On our 250 A breakers the terminals sit 35 mm apart and carry 20 mm wide bare bars, which leaves 15 mm of air between phases at up to 240 V. We want an insulating wall wherever phases are nearer than 19 mm.

Measured outward from the breaker's end face:
- Midway between neighbouring terminals the case has a slot 2 mm wide, 12 mm deep and 50 mm high. Its middle is 43 mm in front of the mounting plate.
- The bars begin to spread 14.5 mm out and reach 45 mm pitch at 34.5 mm.
- In line with the slot, current transformers begin 54.5 mm out.
- The bars and their screws lie 30 to 45 mm in front of the plate. A guard lies 88 mm in front of it.

The wall must go in and come out by hand whenever a breaker is changed, and stay put otherwise. To be changed, a breaker is unscrewed and first slides 20 mm away from the transformers' side. It stands beside warm copper, in rooms of -20 to +50 °C. Yearly need: 6,000.

A flat piece of 2 mm silicone rubber, cut on a steel-rule die, is enough. Silicone insulates and stands the warmth of the terminals, and being soft it also holds itself in place.

Its tongue is 12 mm long, as deep as the breaker's slot, but 51 mm high for a slot of 50 mm. The squeeze of 1 mm grips the case, so it needs no screw or clip and pulls out by hand. The tongue's corners are cut off by 1.5 mm to start it into the slot.

Outside the case the wall reaches 50 mm. The bars have their full pitch, and so 25 mm of air, after 34.5 mm, so it covers the whole narrow stretch and 15.5 mm more. It still ends 4.5 mm before the current transformers. That is too little to draw the 12 mm tongue, so there the wall stays in its slot until the breaker has slid its 20 mm, which leaves 24.5 mm. A new breaker gets this wall before it slides back.

It is 80 mm high, from 3 mm in front of the mounting plate to 83 mm. That leaves no short way round it behind the bars or over the screw heads, and 5 mm to the guard. The outer corners have a 6 mm radius.

The model, in build123d:

```python
"""Phase barrier."""

from build123d import *

BARRIER_T, BARRIER_OUT, BARRIER_IN, BARRIER_W, BARRIER_TONGUE, BARRIER_GRIP = 2, 50, 12, 80, 50, 1

with BuildPart() as barrier:
    with BuildSketch(Plane.YZ) as blank:
        Rectangle(BARRIER_OUT, BARRIER_W, align=(Align.MIN, Align.CENTER))
        fillet(blank.vertices().group_by(Axis.X)[-1], 6)
        Rectangle(BARRIER_IN, BARRIER_TONGUE + BARRIER_GRIP, align=(Align.MAX, Align.CENTER))
        chamfer(blank.vertices().group_by(Axis.X)[0], 1.5)
    extrude(amount=BARRIER_T / 2, both=True)

result = barrier.part
```
